Each arm of a six-rotor drone is a laminate tube, 30 mm outside, gripped at two places between a lower and an upper plate. This part supports the tube from below. From the tube's axis, the lower plate's top is 20 mm down. M3 screws come up through that plate 18.5 mm to each side, and M3 screws come down on the same two lines from the upper half of the grip, reaching 7.5 mm below the axis. At the inner places another M3 screw comes up on the centre line into a hole in the tube, to stop it turning or pulling out. At full thrust the tube presses down with 1.4 kN. Twelve go into each drone, so 6,000 a year; one part should serve every place.

The tube must be squeezed evenly and never crushed at an edge, so the seat is a true half round of 30 mm in a solid block. The block's upper faces stop 0.4 mm below the axis, which leaves the screws room to draw the grip tight.

Aluminium 6061-T6 takes the threads directly. The profile is milled 10 mm thick, then drilled and tapped from the flat side. At 1.4 kN the seat presses on the tube with 1,400 / (30 x 10) = 4.7 MPa.

The block is 44 mm wide, which leaves 2 mm of metal on each side of the outer threads. These run right through, so one tapping serves the screws from below and from above. A third M3 thread passes the 5 mm of metal under the tube for the locking screw. Where there is no such screw the hole stays empty, which costs less than a second version.

The model, in OpenSCAD:

```openscad
// Lower clamp.

$fn = 96;

TUBE_D = 30;
CLAMP_H = 20;
CLAMP_W = 44;
CLAMP_T = 10;
CLAMP_GAP = 0.4;
CLAMP_Y = 18.5;

eps = 0.01;

// The block's profile, drawn upside down: the tube's axis is the origin, and the face at y = 20 lies on the lower plate.
module clamp_outline() {
    difference() {
        translate([0, (CLAMP_H + CLAMP_GAP) / 2])
            offset(r = 1)
                square([CLAMP_W - 2, CLAMP_H - CLAMP_GAP - 2], center = true);
        circle(d = TUBE_D);
    }
}

difference() {
    linear_extrude(CLAMP_T)
        clamp_outline();
    for (x = [-CLAMP_Y, 0, CLAMP_Y])
        translate([x, 0, CLAMP_T / 2])
            rotate([-90, 0, 0])
                cylinder(h = CLAMP_H + eps, d = 3);
}
```
